Design the moving half of the small knuckle partway along a folding satellite aerial. It turns on a 3 mm pin in a fork whose cheeks are 9.7 mm apart, with the fork's web 4.8 mm behind the pin. The fork's underside lies in the plane of the pin's axis and its body stands 9.5 mm above that. The outer whip is a tube of 6.14 mm bore that starts 15 mm out from the pin, its axis 4.75 mm above it. The knuckle opens from 180 degrees folded to straight and needs a firm stop at both ends. A torsion spring round the pin, 6.8 mm across and 5.8 mm long, has a 10 mm leg lying 3.1 mm above the pin's axis to push the whip open. Its other leg runs back into the fork's web at the same height. Spin then holds it open with about 0.1 N m. The knuckle also carries the aerial's current to the whip. Twelve a year, for vacuum.

Two stops, a spring and a tube have to fit in a block about the size of a fingertip. I mill it from 6061, 9.5 mm wide, which leaves 0.2 mm of play in the fork.

The heel reaches back 4.8 mm and meets the web from 3.2 to 9.5 mm above the pin. At 0.1 N m that is only some 16 N. The blow as the whip opens is far harder: the spring gives its 9 g about 0.05 J, and to stop that takes some 4 N m, or 640 N at the heel. It puts about 190 MPa into the root of the 6 mm spigot, and 6061-T6 yields at 276 MPa, so it holds. The underside lies in the plane of the pin, like the fork's, so at 180 degrees the two undersides close flat on each other and make the second stop. Under the pin a knuckle of 3.2 mm radius leaves about 1.65 mm of metal round the 3.1 mm hole.

The spring sits in a groove 6.2 mm wide, open below and milled last. It runs out through the heel, to clear the leg that goes into the web. Its roof is 3.42 mm above the pin, just over the coil, and the leg pushes against it. A 6 mm spigot, 12 mm long, is bonded into the whip with conductive epoxy, since a plain one could cut the whip off from the aerial.

The model, in CadQuery:

```python
"""Whip tongue."""

import math
import cadquery as cq

LEAD_IN = 0.5  # chamfer that starts a fit
AERIAL_H = 9.5
AERIAL_GAP = 9.7
AERIAL_KNUCKLE = 3.2
AERIAL_WEB = 4.8
AERIAL_TONGUE_L = 15
SPIGOT_D = 6
SPIGOT_L = 12
AERIAL_PIVOT = 3.1
AERIAL_COIL_R = 3.1
AERIAL_WIRE = 0.6
AERIAL_GROOVE, AERIAL_GROOVE_END, AERIAL_GROOVE_CORNER = 6.2, 13, 2.5
AERIAL_GROOVE_TOP = AERIAL_COIL_R + AERIAL_WIRE / 2 + 0.02


def leg(long, short):
    return math.sqrt(long**2 - short**2)


def knuckle_profile(end, corner):
    """A flat back, and under the pin a knuckle that blends into the underside; end is the far end along X, and corner the near one."""
    blend = 1.7
    foot = leg(AERIAL_KNUCKLE + blend, blend)
    share = AERIAL_KNUCKLE / (AERIAL_KNUCKLE + blend)
    return (
        cq.Workplane("XZ")
        .moveTo(end, AERIAL_H)
        .lineTo(end, 0)
        .lineTo(foot, 0)
        .tangentArcPoint((foot * share, -blend * share), relative=False)
        .threePointArc((0, -AERIAL_KNUCKLE), (-AERIAL_KNUCKLE, 0))
        .polyline(corner, includeCurrent=True)
        .close()
    )


profile = knuckle_profile(AERIAL_TONGUE_L, [(-AERIAL_WEB, AERIAL_KNUCKLE), (-AERIAL_WEB, AERIAL_H)])

width = AERIAL_GAP - 0.2
tongue = profile.extrude(width / 2, both=True)

groove = (
    cq.Workplane("XY", origin=(0, 0, AERIAL_GROOVE_TOP))
    .rect(2 * AERIAL_GROOVE_END, AERIAL_GROOVE)
    .extrude(-2 * AERIAL_H)
    .edges("|Z")
    .fillet(AERIAL_GROOVE_CORNER)
)

spigot = (
    cq.Workplane("YZ", origin=(AERIAL_TONGUE_L, 0, AERIAL_H / 2))
    .circle(SPIGOT_D / 2)
    .extrude(SPIGOT_L)
    .faces(">X")
    .chamfer(LEAD_IN)
)

pivot = cq.Workplane("XZ").circle(AERIAL_PIVOT / 2).extrude(width / 2 + 1, both=True)

result = tongue.cut(groove).union(spigot).cut(pivot)
```
